Frame of a resist pump for a coating track, 800 a year: it carries 2.5 kg, is earthed against solvent vapour, and leaves both sides open for assembly. With x from the case's front, y from mid-width and z from the underside, it drops over two M6 screws left in the track at (-27, ±18); M3 screws tie it below to pump head (81, -16; 131, -13.5), tray (81, 9; 131, 9) and port bar (3.5, -23.5), at x 250 to the valve bracket (y -25; z 31.5, 41.5, 90), and at z 118 to filter (136, -20; 183.5 and 199.5, ±20), rear tab (241, ±23.5), hood and head (131, -13.5). Side covers 58 mm apart have M3 seats sunk 2.3 mm at x/z 28.5/5.5, 239.5/5.5 and 230.5/112.5, and a hand may push the outlet, 162.5 mm up, sideways with 45 N.

Neighbours attach below, behind and on top, while both sides stay open. One strip with two main bends gives all three faces: base with foot, rear wall and deck. I cut it by laser from 1.5 mm aluminium 5052 and fold it, because 800 a year would not repay a casting tool.

- **Keyholes:** a 14 mm hole passes each M6 head. A 6.5 mm slot runs 10 mm forward from it, so the pump is lowered over the screws and pushed back.
- **Side load:** 45 N at 162.5 mm tips the foot about its edge, 29 mm from the middle. The far screw, 47 mm from that edge, holds at most 45 x 162.5/47 = 156 N.
- **Cover lugs:** six lugs are folded from the edges and set back 2.3 mm to meet the sunken seats. The sheet gives their M3 threads three turns.
- **Earth:** the sheet is anodised, but the countersinks stay bare, so the screws in them conduct.

The part in build123d (millimetres):

```python
"""Chassis. Foot, base, rear wall and deck in one strip."""

from build123d import *

SUNK_HEAD = 6
SUNK_SHEET_HOLE = 4
CLINCH_HOLE = 4.2
LENGTH = 250
WIDTH = 58
STEP_X, DECK_Z = 123, 118
SHEET = 1.5
SIDE = WIDTH / 2
CORNER_R = 3
FOOT = 32
KEYHOLE_X, KEYHOLE_D, KEYHOLE_SLOT, KEYHOLE_RUN, MOUNT_Y = -17, 14, 6.5, 10, 18
SCREW_Y = 23.5
FILTER_HOLES = [(136, -20), *((x, y) for x in (183.5, 199.5) for y in (-20, 20))]
REAR_SCREW_Y, REAR_SCREW_Z = -25, (31.5, 41.5, 90)
TAB_SCREW_X = 241
BASE_LUGS = [(28.5, 0, 1), (239.5, 0, 1), (230.5, DECK_Z, -1)]
LUG_W, LUG_HOLE, LUG_HIGH, NOTCH_W = 9.5, 5.5, 9.5, 15
RELIEF = 1.2
DIMPLE_DEPTH = 2.3
LUG_FACE = SIDE - DIMPLE_DEPTH
BAR_SCREW_X = 3.5
TRAY_SCREW_Y = 9
HEAD_X = 106
LEG_X = 25
HOUSING_FEET = [(-LEG_X, -16), (LEG_X, -13.5)]  # x from the head's middle, y in the case
UP = (0, 0, 1)
DOWN = (0, 0, -1)
FRONT = (-1, 0, 0)
REAR = (1, 0, 0)
ON_BASE = (Align.CENTER, Align.CENTER, Align.MIN)


def place(at, way, across=None):
    """The place of a piece whose z points along way, and its x along across."""
    return Location(Plane(origin=at, x_dir=across or (UP if abs(way[0]) > 0.5 else REAR), z_dir=way))


def folded_section(plane, corners, thickness=SHEET):
    """The sketch of a bent sheet along its middle line, with an inner radius of one thickness."""
    with BuildSketch(plane) as sketch:
        with BuildLine():
            FilletPolyline(*corners, radius=1.5 * thickness)
        trace(line_width=thickness)
    return sketch.sketch


def block(xs, ys, zs, mode=Mode.ADD):
    """A box between two values on each axis."""
    with Locations((sum(xs) / 2, sum(ys) / 2, sum(zs) / 2)):
        Box(*(abs(b - a) for a, b in (xs, ys, zs)), mode=mode)


def drill(points, way, d, depth):
    with Locations(*(place(at, way) for at in points)):
        Cylinder(d / 2, depth, align=ON_BASE, mode=Mode.SUBTRACT)


def countersink(points, way, depth=SHEET, d=SUNK_SHEET_HOLE):
    """Holes for M3 countersunk heads."""
    drill(points, way, d, depth)
    with Locations(*(place(at, way) for at in points)):
        Cone(SUNK_HEAD / 2, d / 2, (SUNK_HEAD - d) / 2, align=ON_BASE, mode=Mode.SUBTRACT)


def cover_lugs(lugs):
    """Tapped lugs on both edges, set back in notches that take the covers' dimples. Their three turns of thread bear 0.4 N m."""
    root = LUG_FACE - 2 * SHEET - 0.3
    for x, z, way in lugs:
        for side in (-1, 1):
            through = (z, z + way * SHEET)
            block((x - NOTCH_W / 2, x + NOTCH_W / 2), (side * LUG_FACE, side * SIDE), through, Mode.SUBTRACT)
            block((x - LUG_W / 2 - RELIEF, x + LUG_W / 2 + RELIEF), (side * root, side * SIDE), through, Mode.SUBTRACT)
            middle, y = z + way * SHEET / 2, side * (LUG_FACE - SHEET / 2)
            extrude(folded_section(Plane.YZ.offset(x), [(side * root, middle), (y, middle), (y, z + way * (LUG_HIGH - LUG_W / 2))]),
                    LUG_W / 2, both=True)
            with BuildSketch(Plane.XZ.offset(-y)) as tip:
                with Locations((x, z + way * (LUG_HIGH - LUG_W / 2))):
                    Circle(LUG_W / 2)
                    Rectangle(2 * LUG_W, LUG_W, align=(Align.CENTER, Align.MAX if way > 0 else Align.MIN), mode=Mode.SUBTRACT)
            extrude(tip.sketch, SHEET / 2, both=True)
            drill([(x, side * LUG_FACE, z + way * LUG_HOLE)], (0, -side, 0), 3, SHEET)


STAY = (HEAD_X + HOUSING_FEET[1][0], HOUSING_FEET[1][1])  # one screw ties deck, hood and head together
FOOT_SCREWS, TRAY_SCREWS = [(HEAD_X + x, y) for x, y in HOUSING_FEET], [(HEAD_X + x, TRAY_SCREW_Y) for x in (-LEG_X, LEG_X)]
BASE_SCREWS = [*FOOT_SCREWS, *TRAY_SCREWS, (BAR_SCREW_X, -SCREW_Y)]
TAB_SCREWS = [(TAB_SCREW_X, y) for y in (-SCREW_Y, SCREW_Y)]

low, rear, high = SHEET / 2, LENGTH - SHEET / 2, DECK_Z - SHEET / 2
with BuildPart() as part:
    extrude(folded_section(Plane.XZ, [(-FOOT, low), (rear, low), (rear, high), (STEP_X + SHEET, high)]), SIDE, both=True)
    fillet(part.edges().filter_by(Axis.Z).group_by(Axis.X)[0], CORNER_R)
    with BuildSketch():  # keyholes for M6 screws
        with Locations((KEYHOLE_X, -MOUNT_Y), (KEYHOLE_X, MOUNT_Y)):
            Circle(KEYHOLE_D / 2)
            with Locations((-KEYHOLE_RUN / 2, 0)):
                SlotCenterToCenter(KEYHOLE_RUN, KEYHOLE_SLOT)
    extrude(amount=SHEET, mode=Mode.SUBTRACT)
    cover_lugs(BASE_LUGS)
    countersink([(x, y, 0) for x, y in BASE_SCREWS], UP)
    countersink([(LENGTH, REAR_SCREW_Y, z) for z in REAR_SCREW_Z], FRONT)
    countersink([(*STAY, DECK_Z)], DOWN)
    drill([(x, y, DECK_Z) for x, y in FILTER_HOLES], DOWN, 3, SHEET)
    drill([(x, y, DECK_Z) for x, y in TAB_SCREWS], DOWN, CLINCH_HOLE, SHEET)

result = part.part
```
